- Housing of a servo motor: holds the wound stator, leads its heat away and joins the two end pieces.
- Datum: front end, z rearward. Tie rods inside the motor clamp the tube between faces at z = 0 and 238.
- Stator: laminated steel, 55 mm across, at z = 45 to 185, inserted from the rear. It must stay tight at 100 °C and take 5.8 N m.
- Spigots of 54.95 mm enter both ends, 6 mm at the front and 5 mm at the rear, each with a 1 mm O-ring in its corner.
- Flange, stator and rear piece have slots for 2.5 × 6 mm dowels on the cable side, at z = 3.5, 115 and 234.5, with straight sides in to radius 24.6.
- A cable channel runs along that side, its underside 31.2 mm from the axis.
- Protective earth of the 340 V motor is fixed to the rear piece and passes through the tube to the flange, by bare metal at both end faces.
- Oil mist, 5 to 40 °C outside.
- 400 a year; low mass matters.

Heat and mass both point to aluminium, but it grows more than the steel stator when warm. The seat is therefore bored to 54.91 mm, 0.09 mm under the stator. From 20 to 100 °C the difference in growth is 11 × 10⁻⁶ × 80 × 55 = 0.05 mm, so 0.04 mm of grip remains. For assembly the tube is heated to 160 °C, where it opens by 0.18 mm and drops over the stator.

The rear bore is 55 mm and leads into the seat by a 3 mm taper. In front of the seat the bore narrows to 54.2 mm, and that step stops the stator at its place.

The outside is 61.5 mm, which leaves about 0.5 mm under the channel and a wall of 3.25 mm at the ends. Chamfers of 1.4 mm in both mouths form the O-ring grooves. Three reamed radial holes hold the dowels that clock everything to the tube. It is turned, then painted against oil mist on the outside only. Both end faces are masked and stay bare, because they carry the protective earth; so do the bores, O-ring chamfers and dowel holes, for their fits.

The part in FreeCAD (millimetres):

```python
"""Motor tube."""

import math
import FreeCAD as App
import Part
from FreeCAD import Vector

Z_TUBE = 485
Z_PLATE = 723
EDGE = 0.4  # broken edges at the seams
LEAD = 0.5  # lead-in chamfers
PRESS = 0.02
CORNER_GLAND = 1.4
MOTOR_D = 61.5
STATOR_D = 55
STATOR_L = 140
Z_STATOR = 530
STATOR_SEAT_D = 54.91  # the tube is shrunk on at 160 C, and 0.04 of the grip is left at 100 C
TUBE_BORE = 54.2
TUBE_SPIGOT_L = 6
CLOCK_PIN_D = 2.5
CLOCK_PIN_L = 6
CLOCK_PIN_OFF = 3.5
Z_CLOCK_PINS = (Z_TUBE + CLOCK_PIN_OFF, Z_STATOR + STATOR_L / 2, Z_PLATE - CLOCK_PIN_OFF)


def step_chamfer(height):
    return LEAD if height >= 1.5 else 0.3 if height >= 0.8 else 0


def lands(origin, start, *steps, inside=False, ends=(LEAD, LEAD)):
    """Corners (r, z) of a turned face, with z counted from the station origin. Each step is (diameter, station at which it ends);
    a pair of diameters is a taper. Proud corners are chamfered, the two ends by ends."""
    sign, corners = -1 if inside else 1, []
    radii = [tuple(v / 2 for v in d) if isinstance(d, tuple) else (d / 2, d / 2) for d, _ in steps]
    for k, ((r0, r1), (_, end)) in enumerate(zip(radii, steps)):
        c0 = ends[0] if k == 0 else step_chamfer(sign * (r0 - radii[k - 1][1]))
        c1 = ends[1] if k == len(steps) - 1 else step_chamfer(sign * (r1 - radii[k + 1][0]))
        for r, z in ((r0 - sign * c0, start), (r0, start + c0), (r1, end - c1), (r1 - sign * c1, end)):
            if not corners or math.dist(corners[-1], (r, z - origin)) > 1e-6:
                corners.append((r, z - origin))
        start = end
    return corners


def half_section(outside, inside):
    points = [Vector(r, 0, z) for r, z in outside + inside[::-1]]
    return Part.Face(Part.makePolygon(points + points[:1]))


Z_FLANGE_END = Z_TUBE + TUBE_SPIGOT_L
TUBE_OUTSIDE = lands(Z_TUBE, Z_TUBE, (MOTOR_D, Z_PLATE), ends=(EDGE, EDGE))
TUBE_INSIDE = lands(Z_TUBE, Z_TUBE, (STATOR_D, Z_FLANGE_END + 1), (TUBE_BORE, Z_STATOR), (STATOR_SEAT_D, Z_STATOR + STATOR_L),
                    ((STATOR_SEAT_D, STATOR_D), Z_STATOR + STATOR_L + 3), (STATOR_D, Z_PLATE), inside=True, ends=(CORNER_GLAND, CORNER_GLAND))

shell = half_section(TUBE_OUTSIDE, TUBE_INSIDE).revolve(Vector(0, 0, 0), Vector(0, 0, 1), 360)
for z in Z_CLOCK_PINS:
    shell = shell.cut(Part.makeCylinder((CLOCK_PIN_D - PRESS) / 2, CLOCK_PIN_L + 1,
                                        Vector(MOTOR_D / 2 - CLOCK_PIN_L, 0, z - Z_TUBE), Vector(1, 0, 0)))

result = shell
Part.show(result)
```
